A robot's screen housing, folded from 2 mm aluminium, is held down by four M5 screws through its floor, and that floor needs help where they pull. Taking the centre of the screws as zero, they are at 77 mm sideways and 9.5 mm fore and aft. The floor is 281 mm wide and is flat from 25.6 mm ahead to 22.5 mm behind. A cable bush with a 24 mm flange comes up through the middle. Users push on the housing with up to 100 N, 190 mm above its floor. It is dry inside, and 300 a year are wanted.

The push bends the floor along the line of screws with 100 N × 0.19 m = 19 N m. The 2 mm floor alone, 281 mm wide less its holes, would see about 110 MPa there. A loose plate under the screw heads shares the bending by width times thickness cubed: at 3 mm thick and 180 mm wide it takes about two thirds, and the floor drops to some 38 MPa.

The plate is 44 mm deep, which nearly fills the flat floor and stops 0.5 mm short of the rear bend. Its length puts 13 mm of metal beyond the outer screws.

A 28 mm hole in the middle clears the bush's flange by 2 mm all round. The four screw holes are 5.5 mm.

It is flat, so laser cutting from aluminium sheet is all the shaping it needs. Tumbling takes the burrs off, because cables pass through the middle, and it is anodised.

CAD program (FreeCAD, mm):

```python
"""Head plate."""

import FreeCAD as App
import Part
from FreeCAD import Vector


def both(v):
    return (-v, v)


def grid(xs, ys):
    return [(x, y) for x in xs for y in ys]


PLATE_T = 3
CLEAR = {3: 3.4, 4: 4.5, 5: 5.5, 6: 6.6, 8: 9}  # clearance holes
GROMMET_HOLE = 20
HEAD_HOLES = grid(both(77), both(9.5))
HEAD_PLATE = (180, 44)


def holes(*groups):
    """Round holes through the plate: each group is a diameter and its places."""
    return [
        Part.makeCylinder(d / 2, PLATE_T + 2, Vector(x, y, -1))
        for d, places in groups
        for x, y in places
    ]


def make_head_plate():
    """Spreads the pull of the four screws over the head's floor."""
    length, width = HEAD_PLATE
    plate = Part.makeBox(length, width, PLATE_T, Vector(-length / 2, -width / 2, 0))
    corners = [
        e for e in plate.Edges
        if abs(e.Vertexes[0].Z - e.Vertexes[-1].Z) > PLATE_T / 2
    ]
    plate = plate.makeFillet(4, corners)
    return plate.cut(holes((CLEAR[5], HEAD_HOLES), (GROMMET_HOLE + 8, [(0, 0)])))


result = make_head_plate()
Part.show(result)
```
